- Upper deck of an air tower's frame: it carries the electronics and the cap above, and lets the fan's air through.
- Datum: tower axis; plan positions in mm.
- Below: four posts, M6, on radius 185 at 45° to the axes. A foam ring, glued to the underside between radius 159.5 and 165.5, seals on the fan duct.
- Above: two air hoods, mirrored. Each seals on a 6 mm band whose inner edge runs from x = 61.75 outward to 157.
- Cap: three M6 pillars on radius 22, one of them at (0, 22). Someone leaning on it brings 100 N at 165 mm, 16.5 N·m.
- Four M6 pillars at (±70, ±137).
- Screwed on from above with M4: hoods at (±50, 0), (±169, 0) and (±96, ±116); plasma tube holders at (±82, ±96) and (±118, ±96); plasma supply at (0, -46) and (0, -98); loudspeaker at (±30, -130); display bracket at (±45, -160). With M3: a circuit board at (±50, 65) and (±50, 135).
- Shells hang by 12 mm lugs with M4 screws at (±82, ±172) and (±152, ±116); the lugs thicken downward from 6 mm outside the screws.
- Cable grommets, 24 mm: (±179, 30), (179, -30), (0, 45).
- Room: radius 201. Air: 300 m³/h.
- 1,000 a year.

A flat plate with many holes is laser work. I choose 5052-H32, 4 mm thick and 199 mm in radius, with the threads tapped in a jig.

Two windows pass the air. They start at x = 63, end at radius 156 and reach 87 mm to front and back, so they stay inside both the duct's seal and the hoods' seals. Together they open about 294 cm², which keeps the air at 2.8 m/s. Their corners are rounded by 8 mm.

Between them a web 126 mm wide remains, and it takes the cap's load. At the cable hole 102 mm is left: 16,500 / (102 × 4² / 6) = 61 MPa, about a third of yield, even if one side carries everything.

Notches 15 mm wide in the rim make room for the thick roots of the shells' lugs, so the lugs' thin ends lie flat. M4 threads get 4 mm of metal, more than five turns.

CAD program (CadQuery, mm):

```python
"""Top plate, drawn at its height in the robot: z = 0 is the ground. The front is -y."""

import math
import cadquery as cq

FRONT = (0, -1, 0)
BACK = (0, 1, 0)
LEFT = (-1, 0, 0)
RIGHT = (1, 0, 0)


def polar(r, angle):
    """A place in plan; the angle runs from the front toward +x."""
    return r * math.sin(math.radians(angle)), -r * math.cos(math.radians(angle))


def pair(*places):
    return [(side * x, y) for x, y in places for side in (1, -1)]


def four(x, y):
    return pair((x, -y), (x, y))


def shifted(places, by):
    return [(x + by[0], y + by[1]) for x, y in places]


def turned(places):
    return [(-x, -y) for x, y in places]


LUG_W = 12
LUG_HEEL = 6
M6 = 6.6
DECK_T = 4
GROMMET_HOLE = 24
UPPER_POSTS = [polar(185, 45 + 90 * k) for k in range(4)]
TOWER_T = DECK_T
TOP_Z = 896
TOP_R = 199
TOP_LUGS = pair((82, -172), (152, -116))
WINDOW_X, WINDOW_Y, WINDOW_R = 63, 87, 156
TUBE_X = 100
HOLDER_Y = 96
HOLDER_PITCH = 36
HOLDER_SCREWS = [p for x, y in four(TUBE_X, HOLDER_Y) for p in shifted(pair((HOLDER_PITCH / 2, 0)), (x, y))]
SUPPLY_Y, SPEAKER_Y = -72, -130
SUPPLY_SCREWS, SPEAKER_SCREWS = [(0, SUPPLY_Y - 26), (0, SUPPLY_Y + 26)], pair((30, SPEAKER_Y))
BAND_PILLARS, CROWN_PILLARS = four(70, 137), [polar(22, 120 * k + 60) for k in range(3)]
HOOD_FEET = {(50, 0): RIGHT, (169, 0): LEFT, (96, 116): FRONT, (96, -116): BACK}
AIR_BOARD_Y = 100
AIR_BOARD_HOLES = four(50, 35)
DISPLAY_FEET = pair((45, -160))
TOWER_WAYS = [*pair((179, 30)), (179, -30)]
MOTOR_WAY = (0, 45)


def level(z):
    return cq.Workplane("XY", origin=(0, 0, z))


def both(places):
    return places + turned(places)


HOOD_SCREWS = both(list(HOOD_FEET))
TOP_TAPS = {4: both(TOP_LUGS) + HOLDER_SCREWS + HOOD_SCREWS + SUPPLY_SCREWS + SPEAKER_SCREWS + DISPLAY_FEET, 3: shifted(AIR_BOARD_HOLES, (0, AIR_BOARD_Y))}


def pierce(plate, sizes):
    """Holes through the plate: the places for each diameter."""
    for d, places in sizes.items():
        plate = plate.pushPoints(places).circle(d / 2).cutBlind(TOWER_T)
    return plate


def relieve(plate, places):
    """Notches in the plate's edge for the drafted roots of the shells' lugs."""
    notches = [(x, y + math.copysign(LUG_HEEL + 30, y)) for x, y in places]
    return plate.pushPoints(notches).rect(LUG_W + 3, 60).cutBlind(TOWER_T)


window_corner = math.sqrt(WINDOW_R**2 - WINDOW_Y**2)
windows = (
    level(TOP_Z)
    .moveTo(WINDOW_X, -WINDOW_Y)
    .lineTo(window_corner, -WINDOW_Y)
    .threePointArc((WINDOW_R, 0), (window_corner, WINDOW_Y))
    .lineTo(WINDOW_X, WINDOW_Y)
    .close()
    .extrude(TOWER_T)
    .edges("|Z")
    .fillet(8)
    .mirror("YZ", union=True)
)

part = level(TOP_Z).circle(TOP_R).extrude(TOWER_T).cut(windows)
part = pierce(part, {GROMMET_HOLE: [*TOWER_WAYS, MOTOR_WAY], M6: UPPER_POSTS + BAND_PILLARS + CROWN_PILLARS, **TOP_TAPS})
part = relieve(part, both(TOP_LUGS))

result = part
```
